This fork joins a robot's arm tube to a swinging tool head and houses its gears in oil; from the wrist centre, with x toward the tube and y along the swing axis, the tube's face stands at x 205 with four M10 screws at y ±68, z ±48 and 8 mm dowels at (y, z) = (−72, 14) and (72, 0). The head is 112 wide and 86 in radius; its reducer (113 mm body, twelve M5 on 123) seats at y 72, and a 90 × 10 bearing starts at y −65.5 behind an 85 × 7 seal. Gears of 75, 84 and 48 mm diameter stand at x 0, 76.5 and 139.5, on the left between y −78 and −89, on the right beyond the cover joint; covers seal at y ±90 with six M5 screws each, the middle gears turn on 12 mm pins pressed into the cheeks, 50 long on the right and 26 on the left, the last gears' shafts run in 47 × 14 bearings from y 45, 71, −42 and −58, the drive peaks at 500 N m, and 300 are needed yearly.

Gear centres, bearings and the swing axis all have to stay in line under a 500 N m peak, so the fork is one ductile iron casting. It is sand cast on its side, with cores for the slot, the gear room and the cheeks.

The slot is 116 mm wide and its root lies at x 92. That leaves 2 mm on each side of the head and 6 mm behind it.

Each cheek is bored in one set-up, so its gear centres don't depend on re-clamping. The left gears lie in pockets 13 mm deep; those for the idler and pinion are 88 and 54 mm across, which leaves 2 and 3 mm round the teeth. On the right the reducer's register locates the head. The left bearing's seat is 0.5 mm deeper than the bearing needs, so it floats and the two sides can't fight.

At the tube the load acts 205 mm further out than at the swing axis. The 60 kg payload, the 20 kg tool and the head weigh about 1 kN, which adds 1000 × 0.205 = 205 N m to the drive's 500. Over screws 96 mm apart that pulls 705 / 0.096 / 2 = 3.7 kN on each, which is little for M10. Paint protects the outside.

The part in CadQuery (millimetres):

```python
"""Wrist fork."""

import math
import cadquery as cq

X, Y, Z = cq.Vector(1, 0, 0), cq.Vector(0, 1, 0), cq.Vector(0, 0, 1)
ZERO = cq.Vector(0, 0, 0)
STOCK = 3  # on cast faces that are machined
LEAD_IN, REAM_SHORT = 0.5, 0.5
LOOSE_DOWEL = 8.03
PITCH = {3: 0.5, 4: 0.7, 5: 0.8, 6: 1, 8: 1.25, 10: 1.5, 12: 1.75, 16: 2, 20: 2.5}
GAUGE = (6, 6)  # each axis has a pair of reamed seats that stand in line at its zero, for the pins of the calibration gauge
REDUCER_NEAR, REDUCER_BODY, REDUCER_CIRCLE, REDUCER_SCREWS = 24, 113, 123, 12
GEAR_MODULE = 1.5
CROSS_PINION, IDLER, CHEEK_WHEEL = 30, 54, 48  # teeth


def centres(a, b):
    return GEAR_MODULE * (a + b) / 2


def polar(radius, angle, first=X, second=Y):
    return (first * math.cos(math.radians(angle)) + second * math.sin(math.radians(angle))) * radius


TUBE_FACE = 205
TUBE_FLARE = (91, 75, 36)  # half width, half height, corner
WRIST_SCREWS = [cq.Vector(TUBE_FACE, y, z) for y in (-68, 68) for z in (-48, 48)]
SLOT, CHEEK, CHEEK_FLOOR, BEVEL_ROOM = 58, 90, 77, (41, 38)
FORK_SIDE = [(0, 88, 76), (62, 86, 74), (CHEEK + STOCK, 82, 50)]  # y, radius round the bend axis, half height at the root
IDLER_AXIS = centres(CHEEK_WHEEL, IDLER)
CROSS_AXIS = IDLER_AXIS + centres(IDLER, CROSS_PINION)
SLOT_OUTLINE = [(-120, -110), (150, -110), (150, -80), (122, -57, 30), (92, -38, 25), (92, 38, 25), (122, 57, 30), (150, 80), (150, 110), (-120, 110)]
CHEEK_SCREWS = [(-77, 0), (-14, 75.5), (-14, -75.5), (108, 40), (108, -40), (173, 0)]
WRIST_PLUGS = [cq.Vector(188, -CHEEK, z) for z in (26, -26)]
BEND_FACE = 48
BEND_SEAT = BEND_FACE + REDUCER_NEAR
BEND_BEARING = 65.5
B6204_OUTER, B6204_WIDTH = 47, 14
B6814_OUTER = 90
HK1212_BORE = 12
BEND_SEAL_OUTER = 85
CIRCLIPS = {35: (37, 1.5), 47: (49.5, 1.75), 52: (55, 2)}  # DIN 472, by the bore: groove and thickness
CROSS_BEARINGS, CHEEK_HUBS = ((45, 71), (42, 58)), (97, 72)
IDLER_PINS, IDLER_FLOORS = (50, 26), [CHEEK_FLOOR + hub - CHEEK_HUBS[1] for hub in CHEEK_HUBS]
IDLER_ROOM = CHEEK - CHEEK_FLOOR


def outline(corners, at):
    """A closed wire through corners (u, v), rounded where one is given as (u, v, radius)."""
    spots, ends = [cq.Vector(c[0], c[1], 0) for c in corners], []
    for k, (corner, spot) in enumerate(zip(corners, spots)):
        if len(corner) == 2:
            ends.append([spot])
            continue
        back, on = (spots[k - 1] - spot).normalized(), (spots[(k + 1) % len(spots)] - spot).normalized()
        half = back.getAngle(on) / 2
        leg = corner[2] / math.tan(half)
        ends.append([spot + back * leg, spot + (back + on).normalized() * (corner[2] * (1 / math.sin(half) - 1)), spot + on * leg])
    path = cq.Workplane(at).moveTo(ends[0][0].x, ends[0][0].y)
    for this, following in zip(ends, ends[1:] + ends[:1]):
        if len(this) == 3:
            path = path.threePointArc((this[1].x, this[1].y), (this[2].x, this[2].y))
        if (following[0] - this[-1]).Length > 1e-6:
            path = path.lineTo(following[0].x, following[0].y)
    return path.close()


def inset(corners, by):
    """The corners of an outline moved inward."""
    spots = [cq.Vector(c[0], c[1], 0) for c in corners]
    sense = math.copysign(1, sum(a.cross(b).z for a, b in zip(spots, spots[1:] + spots[:1])))
    inward = [Z.cross(b - a).normalized() * sense for a, b in zip(spots, spots[1:] + spots[:1])]
    moved = [spot + (inward[k - 1] + inward[k]) * (by / (1 + inward[k - 1].dot(inward[k]))) for k, spot in enumerate(spots)]
    return [(spot.x, spot.y, *(max(r - by, 2) for r in corner[2:])) for spot, corner in zip(moved, corners)]


def oblong(width, height, radius, centre=(0, 0)):
    return [(centre[0] + u * width / 2, centre[1] + v * height / 2, radius) for u, v in ((-1, -1), (1, -1), (1, 1), (-1, 1))]


def facing(spot, up):
    """The plane at spot that looks along up."""
    return cq.Plane(spot, Y if abs(up.x) > 0.99 else X - up * up.x, up)


def side(y):
    """The plane for outlines (x, z) at that y; it looks along -y."""
    return cq.Plane(Y * y, X, -Y)


def prism(corners, at, depth):
    return outline(corners, at).extrude(depth)


def lofted(sections):
    return cq.Workplane(obj=cq.Solid.makeLoft([outline(corners, at).val() for corners, at in sections], True))


def drafted(corners, at, depth, by):
    end = cq.Plane(at.origin + at.zDir * depth, at.xDir, at.zDir)
    return lofted([(corners, at), (inset(corners, by), end)])


def turned(profile):
    """A profile of corners (radius, height) revolved about the Z axis."""
    return outline(profile, side(0)).revolve(360, (0, 0), (0, 1))


def rod(d, low, high, spot=ZERO, up=Z):
    return cq.Workplane(facing(spot + up * low, up)).circle(d / 2).extrude(high - low)


def ring(spot, up, circle, count, start=0):
    plane = facing(spot, up)
    return [spot + polar(circle / 2, start + 360 * k / count, plane.xDir, plane.yDir) for k in range(count)]


def seated(tool, spots, up):
    return [tool.val().moved(cq.Location(facing(spot, up))) for spot in spots]


def seat(spots, up, d, high, fit=False):
    """A round face or pocket; a fit has a lead-in at its mouth."""
    r = d / 2
    mouth = [(r, high - LEAD_IN), (r + LEAD_IN, high)] if fit else [(r, high)]
    return seated(turned([(0, 0), (r, 0), *mouth, (0, high)]), spots, up)


def flat(spots, up, width, length, high, corner=11):
    """An oblong face or pocket."""
    return seated(prism(oblong(width, length, corner), facing(ZERO, Z), high), spots, up)


def recess(spots, up, d, high):
    """A groove or back face behind a bore."""
    return seated(rod(d, 0, high), spots, up)


def hole(spots, up, d, depth, reamed=False):
    """A reamed hole is drilled under size, and the reamer stops short of the drill's cone."""
    drill = round(d - (0.2 if d <= 13 else 0.5) * reamed, 1)
    r, core = d / 2, drill / 2
    step = [(core, REAM_SHORT - depth), (r, REAM_SHORT - depth)] if reamed else []
    return seated(turned([(0, -depth - 0.6 * core), (core, -depth), *step, (r, 1), (0, 1)]), spots, up)


def thread(spots, up, d, depth):
    """A tapped hole, drilled two pitches deeper than its thread."""
    r, core, drilled = d / 2, (d - PITCH[d]) / 2, depth + 2 * PITCH[d]
    return seated(turned([(0, -drilled - 0.6 * core), (core, -drilled), (core, -depth), (r, -depth), (r, 1), (0, 1)]), spots, up)


def circlip_groove(bore, spot, up):
    groove, thick = CIRCLIPS[bore]
    return recess([spot], up, groove, thick + 0.1)


def crowned(wide, high, corner):
    """A rounded oblong of those half sizes, whose top and bottom rise to the parting."""
    low = high - wide / 40
    return [(-wide, -low, corner), (0, -high), (wide, -low, corner), (wide, low, corner), (0, high), (-wide, low, corner)]


def wrist_dowels():
    return [cq.Vector(TUBE_FACE, -72, 14), cq.Vector(TUBE_FACE, 72, 0)]


def fork_skin():
    def cheek(radius, root):
        return [(-radius, -radius, radius - 1), (30, -radius, 90), (110, -root, 120), (TUBE_FACE + STOCK, -root), (TUBE_FACE + STOCK, root), (110, root, 120), (30, radius, 90), (-radius, radius, radius - 1)]
    rows = [(-y, radius, root) for y, radius, root in FORK_SIDE[:0:-1]] + FORK_SIDE
    skin = lofted([(cheek(radius, root), side(y)) for y, radius, root in rows])
    for way in (Y, -Y):  # bosses of the front screws
        skin = skin.union(drafted(oblong(24, 22, 8, (CHEEK_SCREWS[0][0] - 3, 0)), facing(way * SLOT, way), CHEEK + STOCK - SLOT, 1.5))
    wide, high, corner = TUBE_FLARE
    return skin.union(drafted(crowned(wide - 1.5, high - 0.5, corner), facing(X * (TUBE_FACE + STOCK), X), -30, 1))


def fork_core():
    """The slot, the bevel gears' room and the pockets of the cheeks"""
    core = prism(SLOT_OUTLINE, side(SLOT), 2 * SLOT)
    for way, bore, floor in ((Y, REDUCER_BODY, BEND_SEAT), (-Y, BEND_SEAL_OUTER, CHEEK_FLOOR)):
        core = core.union(rod(bore - 2 * STOCK, 0, CHEEK, ZERO, way)).union(rod(130, floor + STOCK, CHEEK + STOCK, ZERO, way))
    return core.union(prism([(CROSS_AXIS - 38, -44, 40), (225, -49), (225, 49), (CROSS_AXIS - 38, 44, 40)], side(BEVEL_ROOM[0]), sum(BEVEL_ROOM)))


def cheek_screws(way):
    return [cq.Vector(x, 0, z) + way * CHEEK for x, z in CHEEK_SCREWS]


def idler_pin_foot(k):
    return IDLER_FLOORS[k] + IDLER_ROOM - 0.5 - IDLER_PINS[k]


def fork_cuts():
    deep, cuts = CHEEK - CHEEK_FLOOR, []
    for k, (way, face) in enumerate(((Y, CHEEK), (-Y, CHEEK_FLOOR))):
        cross, (inner, outer) = X * CROSS_AXIS, CROSS_BEARINGS[k]
        cuts += seat([X * IDLER_AXIS + way * idler_pin_foot(k)], way, HK1212_BORE, face - idler_pin_foot(k), True)  # idler pin bore
        cuts += seat([cross + way * inner], way, B6204_OUTER, face - inner, True)  # cross bearing seat
        cuts += seat([cross + way * (BEVEL_ROOM[k] - 1)], way, 41, 6)  # way to the bevel gears
        cuts += circlip_groove(B6204_OUTER, cross + way * (outer + B6204_WIDTH), way)
        cuts += thread(cheek_screws(way), way, 5, 12)  # cover threads
        cuts += flat([X * 62 + way * CHEEK], way, 312, 180, 5)  # cover face
    for x, d in ((0, 136), (IDLER_AXIS, 88), (CROSS_AXIS, 54)):  # wheel, idler and pinion pockets
        cuts += seat([cq.Vector(x, -CHEEK_FLOOR, 0)], -Y, d, deep)
    return [*cuts,
            *hole([cq.Vector(0, -70, 85)], Z, *GAUGE, True),  # seat for the zero gauge
            *seat([Y * BEND_SEAT], Y, 136, CHEEK - BEND_SEAT),  # bend reducer face
            *seat([Y * (SLOT - 1)], Y, REDUCER_BODY, BEND_SEAT - SLOT + 1, True),  # bend reducer register
            *thread(ring(Y * BEND_SEAT, Y, REDUCER_CIRCLE, REDUCER_SCREWS), Y, 5, 9.5),  # bend reducer threads
            *seat([Y * (0.5 - BEND_BEARING)], -Y, B6814_OUTER, CHEEK_FLOOR - BEND_BEARING + 0.5, True),  # the bearing floats; the reducer locates the tilt housing
            *seat([Y * (1 - SLOT)], -Y, BEND_SEAL_OUTER, BEND_BEARING - SLOT + 0.5, True),  # seal bore
            *thread(WRIST_PLUGS, -Y, 12, 14),  # oil plug threads
            *hole(WRIST_PLUGS, -Y, 8, 56),  # oil ways
            *flat([X * TUBE_FACE], X, 196, 164, 5),  # tube face
            *thread(WRIST_SCREWS, X, 10, 21),  # tube threads
            *hole(wrist_dowels(), X, LOOSE_DOWEL, 14, True)]  # dowel holes


fork = fork_skin().cut(fork_core()).cut(cq.Workplane().newObject(fork_cuts()))

result = fork
```
